Staff clamp accessories to a rail across the foot end of a hospital table, and those clamps fit the standard 25 x 10 mm section, standing upright. The rail rests on two 16 mm posts, 145 mm to each side of the table's mid-line and 75 mm above its surface, with M5 threads in the board below them. It must take 200 N at either end in any direction, survive blood, saline and disinfectant, and stay within the table's width of 570 mm; 300 a year.

The section is fixed by the clamps, so the work lies in material, length and fixing. Ground 304 flat bar comes in the right size, needs no coating that clamps would scrape off, and only has to be sawn, drilled, rounded at its ends and passivated. Left sharp, the sawn ends would cut gloves and hands, so all their edges are rounded to 1 mm before the rail is passivated.

The rail is 520 mm long, which leaves 115 mm beyond each post for a clamp and stays inside the table's width.

Long M5 screws pass down through the 25 mm height and the posts into the board, so both broad faces stay free for clamps. Each 5.5 mm hole leaves 2.25 mm of metal on either side. That is the rail's weakest place: 200 N at the end gives 23 N m there, or about 66 MPa for a sideways pull and 49 MPa for a downward one. 304 yields at around 200 MPa.

The model, in build123d:

```python
"""Foot rail, drawn from the middle of its underside, which lies 75 mm above the table's surface; y runs along the rail."""

from collections import namedtuple
from dataclasses import dataclass, replace
from math import ceil
from build123d import *

UP = (0, 0, 1)
ON_BASE = (Align.CENTER, Align.CENTER, Align.MIN)
HANGING = (Align.CENTER, Align.CENTER, Align.MAX)
Thread = namedtuple("Thread", "pitch pilot clearance head counterbore key")  # ISO 261, ISO 273, ISO 4762
THREADS = {
    3: Thread(0.5, 2.5, 3.4, 5.5, 6.5, 2.5),
    4: Thread(0.7, 3.3, 4.5, 7, 8.5, 3),
    5: Thread(0.8, 4.2, 5.5, 8.5, 10.5, 4),
    6: Thread(1, 5, 6.6, 10, 11.5, 5),
    8: Thread(1.25, 6.8, 9, 13, 15, 6),
    10: Thread(1.5, 8.5, 11, 16, 18, 8),
    12: Thread(1.75, 10.2, 13.5, 18, 20, 10),
}
Post = namedtuple("Post", "across stud")
POSTS = {3: Post(5.5, 6), 5: Post(8, 8), 8: Post(13, 14)}  # hexagon standoffs, by thread


def facing(origin, up, across=None):
    return Location(Plane(origin, x_dir=across, z_dir=up))


def seats(up, points):
    return [facing(point, up) for point in points]


def grid(xs, ys, zs):
    return [(x, y, z) for x in xs for y in ys for z in zs]


def both(half, middle=0):
    return middle - half, middle + half


@dataclass
class Screws:
    """Like screws. A seat is where a head bears; grip is what it clamps; post is the length of a standoff under that. All go in with threadlocker."""

    d: int
    length: float
    grip: float
    seats: list
    standard: str = "ISO4762"
    post: float = 0

    def at(self, *places):
        return replace(self, seats=[place * seat for place in places for seat in self.seats])

    @property
    def mouths(self):
        return [seat * Pos(0, 0, -self.grip - self.post) for seat in self.seats]

    @property
    def thread_depth(self):
        return ceil((POSTS[self.d].stud if self.post else self.length - self.grip) + 1.5 * THREADS[self.d].pitch)


TOP_Z = 902
TOP_T = 25
TOP_FACE = TOP_Z + TOP_T
RAIL_SECTION = (10, 25)
FOOT_RAIL_HALF = 260
FOOT_RAIL_X, FOOT_POST, FOOT_POST_Y = 890, 75, 145
FOOT_RAIL_SCREWS = Screws(5, 110, FOOT_POST + RAIL_SECTION[1], seats(UP, grid([FOOT_RAIL_X], both(FOOT_POST_Y), [TOP_FACE + FOOT_POST + RAIL_SECTION[1]])))


def drill(screws, sink=0, depth=None):
    """Clearance holes; with sink, a counterbore or spot face that reaches so far above the seat."""
    thread = THREADS[screws.d]
    with Locations(*(seat * Pos(0, 0, 1) for seat in screws.seats)):
        Cylinder(thread.clearance / 2, (depth or screws.grip) + 2, align=HANGING, mode=Mode.SUBTRACT)
    if sink:
        with Locations(*screws.seats):
            Cylinder(thread.counterbore / 2, sink, align=ON_BASE, mode=Mode.SUBTRACT)


with BuildPart() as rail:
    Box(RAIL_SECTION[0], 2 * FOOT_RAIL_HALF, RAIL_SECTION[1], align=ON_BASE)
    fillet(rail.edges().filter_by(Plane.XZ), 1)  # the sawn ends, which would cut gloves and hands
    drill(FOOT_RAIL_SCREWS.at(Pos(-FOOT_RAIL_X, 0, -TOP_FACE - FOOT_POST)))

result = rail.part
```
